Design the front sheet of a two-compartment locker tier; 600 a year, indoors.

Datum: bottom centre, x across, z up. Decks lie at z = 0 and 364, the cabinet is 460 mm wide.

Behind it, to be welded on: side walls with inner faces at x = ±181 and flanges to ±208, and a central partition. Between these are shelves with tops at z = 167 and 22 mm lips, 3.5 mm behind the sheet. Loose perforated floors stand on the deck, with tops at z = 30. Once the tier is screwed down, a 3 mm high bead of sealant closes each compartment to its deck all round, and runs up its four corners. Fixture pins, which need holes of 3.2 mm, stand at (±198, 22 and 342), (±58, 154) and (11, 60 and 304).

In front: a 50 mm wide central post with M4 screws at (±36, 11.5 and 352.5); hinges, whose M4 screws come from behind at x = ±198, z = 49, 65, 299 and 315. Their heads bear on 20 x 16 mm uprights, which stand behind the walls' flanges and have 4.8 mm holes for them.

Pilot pegs for the side skins: (±219.5, 110 and 254). Release tubes, 8 mm: (±16.5, 182).

Boxes of 130 x 100 mm pass above and below each shelf. Half a litre spilt inside must not run out. A hinge pulls with up to 90 N.

Hinges, pegs, central post and walls all take their place from this sheet, so I cut it flat in one laser operation, from 1.5 mm 5052-H32. This alloy spot welds well, and the frame is coated together with its box.

Each compartment gets two mouths, 154 mm wide: 115 mm high below the shelf and 153 mm above. Between them a 22 mm rail covers the shelf's lip. The mouths begin 1 mm outside the central post and end 1 mm short of the wall, so a box that slides out along the wall meets a ledge of only 1 mm. Their corners are R4.

The lower mouth starts at z = 30, level with the loose floor. That sill holds back a spill that reaches the deck, where it stands about 7 mm deep on the level. It does so only with the bead of sealant, which closes the half millimetre between sheet and deck. The spill stands higher than the bead, so the runs up the corners must reach above it, to close the spot-welded joints there.

The sheet is 459 x 363 mm, half a millimetre short on every side, so that it never holds the decks apart. Clinch nuts take the post's screws, because the back is hard to reach later. Holes of 5.5 mm give the hinge screws room for setting the doors.

CAD program (CadQuery, mm):

```python
"""Face frame. A rail crosses each mouth in front of the shelf."""

import cadquery as cq

WIDTH = 460
SHEET = 1.5
SIDES = (-1, 1)
CLEAR = {3: 3.4, 4: 4.5, 5: 5.5, 6: 6.6, 8: 9, 10: 11}
CLINCH_HOLE = 5.4
PILOT_HOLE = 3.2
TIER_H = 364
MOUTH_X, MOUTH_Z = (26, 180), (30, 320)
SHELF_H = 167
SHELF_LIP = 22
SHELF_PILOT_DROP = 13
RAIL_PILOT_X = 58
WALL_PILOT_Z = (22, TIER_H - 22)
PARTITION_PILOTS = [(11, 60), (11, TIER_H - 60)]
FRONT_BAR_X = 198
PEG_X = 219.5
PEG_HOLE = 4.5
PEG_Z = (110, 254)
MULLION_W = 50
MULLION_H = TIER_H - 1
TAB_H = 22
TAB_SCREW_X = 36
TAB_SCREWS = [(x * TAB_SCREW_X, TIER_H / 2 + z * (MULLION_H - TAB_H) / 2) for x in SIDES for z in SIDES]
HINGE_Z = 125
FORK_SCREW_Z = 8
LATCH_T = 14
LATCH_X = MULLION_W / 2 - SHEET - LATCH_T / 2
RELEASE_HOLE = 8.2
RELEASES = [(s * LATCH_X, TIER_H / 2) for s in SIDES]  # with the rear panel off, a tube leads a rod past the load to each latch's release

FORK_SCREW_HEIGHTS = [TIER_H / 2 + h * HINGE_Z + s * FORK_SCREW_Z for h in SIDES for s in SIDES]

pilots = [(s * FRONT_BAR_X, z) for s in SIDES for z in WALL_PILOT_Z] + [(s * RAIL_PILOT_X, SHELF_H - SHELF_PILOT_DROP) for s in SIDES] + PARTITION_PILOTS

part = cq.Workplane("XZ").pushPoints([(0, TIER_H / 2)]).rect(WIDTH - 1, TIER_H - 1).extrude(-SHEET)

for low, high in ((MOUTH_Z[0], SHELF_H - SHELF_LIP), (SHELF_H, MOUTH_Z[1])):
    mouths = (
        cq.Workplane("XZ")
        .pushPoints([(s * sum(MOUTH_X) / 2, (low + high) / 2) for s in SIDES])
        .rect(MOUTH_X[1] - MOUTH_X[0], high - low)
        .extrude(-SHEET)
        .edges("|Y")
        .fillet(4)
    )
    part = part.cut(mouths)

for points, diameter in (
    (pilots, PILOT_HOLE),
    ([(s * FRONT_BAR_X, z) for s in SIDES for z in FORK_SCREW_HEIGHTS], CLEAR[5]),
    ([(s * PEG_X, z) for s in SIDES for z in PEG_Z], PEG_HOLE),
    (TAB_SCREWS, CLINCH_HOLE),
    (RELEASES, RELEASE_HOLE),
):
    part = part.cut(cq.Workplane("XZ").pushPoints(points).circle(diameter / 2).extrude(-SHEET))

result = part
```
